A carriage hangs on a vertical steel Tr30x6 screw that turns at 140 rpm, and this part turns that rotation into lift. It sits in a bracket with a 45 mm bore, 48 mm deep, whose flat underside must rest on it. That underside has four M6 threads on a 62 mm circle round the bore, 30 degrees to each side of the grease side and of the side opposite. The load is 1.1 kN, or 4.8 kN at the drive's rating. The column's face stands 30 mm behind the screw's axis. Grease arrives from one side, 28 mm above the bracket's underside. A safety nut follows 4 mm below, guided by a shoulder screw with an M6 thread, 31 mm from the axis on the grease side; its 6 mm wear pin passes up 31 mm from the axis on the other side. The part must find the screw's true line before it is fixed. 60 a year, plus spares.

Steel on steel would gall, so I turn and thread it from hollow phosphor bronze bar. About seven of its eight turns carry: 1,100 / (7 x π x 27 x 3) = 0.6 MPa, and 2.7 MPa at the drive's rating.

The bracket rests on a 12 mm flange, so the weight never hangs on screws. The flange is 76 mm across, but flats at 52 mm bring it to 26 mm behind the axis, 4 mm clear of the column.

The 44 mm body has 1 mm of play in the bore, and the four M6 screws have as much in 7 mm holes. The nut settles on the screw before they are tightened. A 5 mm cross hole, 28 mm above the flange, leads grease to the thread.

The flange also has the M6 thread for the shoulder screw and a 9 mm hole for the wear pin. The holes are milled within 15 degrees of the thread's start, because that angle sets the gap to the safety nut: 15 degrees is 0.25 mm.

The part in CadQuery (millimetres):

```python
"""Lift nut. Its origin lies on the screw's axis, level with the flange's underside: the bracket's underside is z = 12. The grease comes from +y."""

import math
import cadquery as cq

CLEAR = {4: 4.5, 5: 5.5, 6: 6.6, 8: 9, 10: 11, 12: 14}
LEAD_IN = 0.5
FLOOR_T = 12
FOOT_T = 12
COLUMN_L = 1350
COLUMN_Z = FLOOR_T + FOOT_T
COLUMN_TOP = COLUMN_Z + COLUMN_L
HEAD_T = 15
HEAD_TOP = COLUMN_TOP + HEAD_T
SCREW_D = 30
SCREW_LEAD = 6
SCREW_CORE = 23
THREAD_TOP = -8
NUT_OVER = 1
SEAT_Z = -23.5
NUT_D, NUT_L, NUT_FLANGE, NUT_FLANGE_T, NUT_FLATS, NUT_PCD = 44, 48, 76, 12, 52, 62
NUT_SINK = 32  # 120 degree lead-in at both ends of the thread
NUT_FLOAT = 1
BRACKET_H = 48
GREASE_Z = 28  # the grease way over the lift nut's flange
CARRIAGE_Z = 580
BRACKET_Z = 118  # middle of the nut bracket over the middle of the carriage
NUT_Z = CARRIAGE_Z + BRACKET_Z - BRACKET_H / 2 - NUT_FLANGE_T
NUT_PHASE = (HEAD_TOP + SEAT_Z + THREAD_TOP - NUT_Z) % SCREW_LEAD


def circle(pcd, angles=(45, 135, 225, 315)):
    return [(pcd / 2 * math.cos(math.radians(a)), pcd / 2 * math.sin(math.radians(a))) for a in angles]


NUT_SCREWS, NUT_FOLLOWER, NUT_WEAR_PIN = (circle(NUT_PCD, angles) for angles in ((60, 120, 240, 300), (90,), (270,)))


def lead_thread(start, count, over=0):
    """One right-hand turn of Tr30x6, repeated. over: what a nut adds to both diameters."""
    d = SCREW_D + over
    root, mouth = ((SCREW_CORE + over) / 2, 0.16 * SCREW_LEAD), (d / 2 + 0.5, 0.34 * SCREW_LEAD)
    helix = cq.Wire.makeHelix(SCREW_LEAD, SCREW_LEAD, d / 2)
    groove = (
        cq.Workplane("XZ")
        .polyline([(root[0], -root[1]), (mouth[0], -mouth[1]), mouth, root])
        .close()
        .sweep(helix, isFrenet=True)
        .val()
    )
    grooves = [groove.moved(cq.Location((0, 0, k * SCREW_LEAD), (0, 0, 1), 180)) for k in (-1.5, -0.5, 0.5)]
    turn = cq.Workplane(obj=cq.Solid.makeCylinder(d / 2, SCREW_LEAD).cut(*grooves).clean())
    low, high = turn.faces("<Z").val(), turn.faces(">Z").val()
    flanks = turn.faces("not %PLANE").vals()
    turns = [cq.Location((0, 0, start + k * SCREW_LEAD)) for k in range(count)]
    faces = [low.moved(turns[0]), high.moved(turns[-1])]
    faces += [face.moved(place) for place in turns for face in flanks]
    return cq.Solid.makeSolid(cq.Shell.makeShell(faces))


flange = (
    cq.Workplane("XY")
    .circle(NUT_FLANGE / 2)
    .extrude(NUT_FLANGE_T)
    .intersect(cq.Workplane("XY").box(NUT_FLATS, 2 * NUT_FLANGE, 2 * NUT_FLANGE_T))
)
barrel = cq.Workplane("XY", origin=(0, 0, NUT_FLANGE_T)).circle(NUT_D / 2).extrude(NUT_L - NUT_FLANGE_T)

flange_holes = (
    cq.Workplane("XY")
    .pushPoints(NUT_SCREWS)
    .circle((6 + NUT_FLOAT) / 2)
    .pushPoints(NUT_FOLLOWER)
    .circle(6 / 2)
    .pushPoints(NUT_WEAR_PIN)
    .circle(CLEAR[8] / 2)
    .extrude(NUT_FLANGE_T)
)
grease_hole = (
    cq.Workplane("XZ", origin=(0, NUT_D / 2, NUT_FLANGE_T + GREASE_Z))
    .circle(5 / 2)
    .extrude((NUT_D - SCREW_CORE) / 2 + 1)
)

sink_depth = NUT_SINK / 2 * math.tan(math.radians(30))
low_sink = cq.Solid.makeCone(NUT_SINK / 2, 0, sink_depth)
high_sink = cq.Solid.makeCone(NUT_SINK / 2, 0, sink_depth, cq.Vector(0, 0, NUT_L), cq.Vector(0, 0, -1))

thread = lead_thread(NUT_PHASE - 2 * SCREW_LEAD, math.ceil(NUT_L / SCREW_LEAD) + 3, NUT_OVER)

result = (
    flange.union(barrel)
    .faces(">Z")
    .edges()
    .chamfer(LEAD_IN)
    .cut(flange_holes)
    .cut(grease_hole)
    .cut(cq.Workplane(obj=low_sink))
    .cut(cq.Workplane(obj=high_sink))
    .cut(cq.Workplane(obj=thread), clean=False)
)
```
